The folded lid of an outdoor electrics box is open at its two ends, where rain could blow in over the box's end walls; this piece closes one of them. Measured from the box's floor and front wall, the lid's outside is level at 182 mm to a depth of 91, slopes to 107 mm at a depth of 174, and then drops to the floor. The lid is 2 mm thick, and its edge stands 1 mm outboard of the end wall, which the piece must pass freely as the lid swings up about its front edge. A switch and a fan's screws on the wall leave a band 20 mm wide free inside the lid's outline. It carries only its own weight and knocks. 1,600 a year are needed, two to each box.

Flanges folded from the lid itself would need a notch and a weld at every bend of its profile. A separate flat piece, welded to the lid's edge, does the job with one plain cut, and it also stiffens the open end.

It is a band 16 mm wide that follows the lid's outside from the front edge over the top, down the slope and down the back. Of that, 2 mm covers the lid's own edge and about 14 mm hangs over the end wall, so water drips off outside it. The switch and the fan's screws stay clear.

I laser-cut it from 2 mm DC01, the thickness of the lid, so that both melt evenly in the weld. Where the band turns it is rounded at 4 mm, inside and out; the corners at its two ends stay square. It has no bends, so the same blank, turned over, serves either end.

CAD program (build123d, mm):

```python
"""Lid rim."""

from math import atan2, degrees, radians, sin, tan
from build123d import *

SHEET = 2
BOX_FRONT = 334
BOX_REAR = 508
BOX_FLOOR = 278
BOX_TOP = 460
BOX_RIDGE = 425
BOX_EAVE = 385
LID_RIM = 16


def outline(points):
    """A face in XY through corners (x, y) or rounded corners (x, y, radius)."""
    edges, ends = [], []
    for before, corner, after in zip([points[-1], *points[:-1]], points, [*points[1:], points[0]]):
        at = Vector(*corner[:2])
        if len(corner) == 2:
            ends.append((at, at))
            continue
        u, v = (Vector(*before[:2]) - at).normalized(), (Vector(*after[:2]) - at).normalized()
        half = radians(u.get_angle(v)) / 2
        ends.append((at + u * corner[2] / tan(half), at + v * corner[2] / tan(half)))
        edges.append(Edge.make_three_point_arc(ends[-1][0], at + (u + v).normalized() * corner[2] * (1 / sin(half) - 1), ends[-1][1]))
    edges += [Edge.make_line(a[1], b[0]) for a, b in zip(ends, [*ends[1:], ends[0]]) if (a[1] - b[0]).length > 1e-6]
    face = Face(Wire(edges))
    return face if face.normal_at().Z > 0 else -face


def along_x(face, x0, x1, mode=Mode.ADD):
    """Extrudes a face drawn in (y, z)."""
    extrude(Plane.YZ.offset(x0) * face, x1 - x0, dir=(1, 0, 0), mode=mode)


BOX_L, BOX_H = BOX_REAR - BOX_FRONT, BOX_TOP - BOX_FLOOR
RIDGE, EAVE = (BOX_RIDGE - BOX_FRONT, BOX_H), (BOX_L, BOX_EAVE - BOX_FLOOR)
SLOPE = degrees(atan2(RIDGE[1] - EAVE[1], EAVE[0] - RIDGE[0]))


def lid_line(inset):
    """The lid's top, slope and back, so far inside its outer face."""
    return [(0, BOX_H - inset), (RIDGE[0] - inset * tan(radians(SLOPE / 2)), BOX_H - inset), (BOX_L - inset, EAVE[1] - inset * tan(radians(45 - SLOPE / 2))), (BOX_L - inset, 0)]


outer, inner = lid_line(0), lid_line(LID_RIM)
with BuildPart() as rim:
    along_x(outline([outer[0], (*outer[1], 4), (*outer[2], 4), outer[3], inner[3], (*inner[2], 4), (*inner[1], 4), inner[0]]), 0, SHEET)

result = rim.part
```
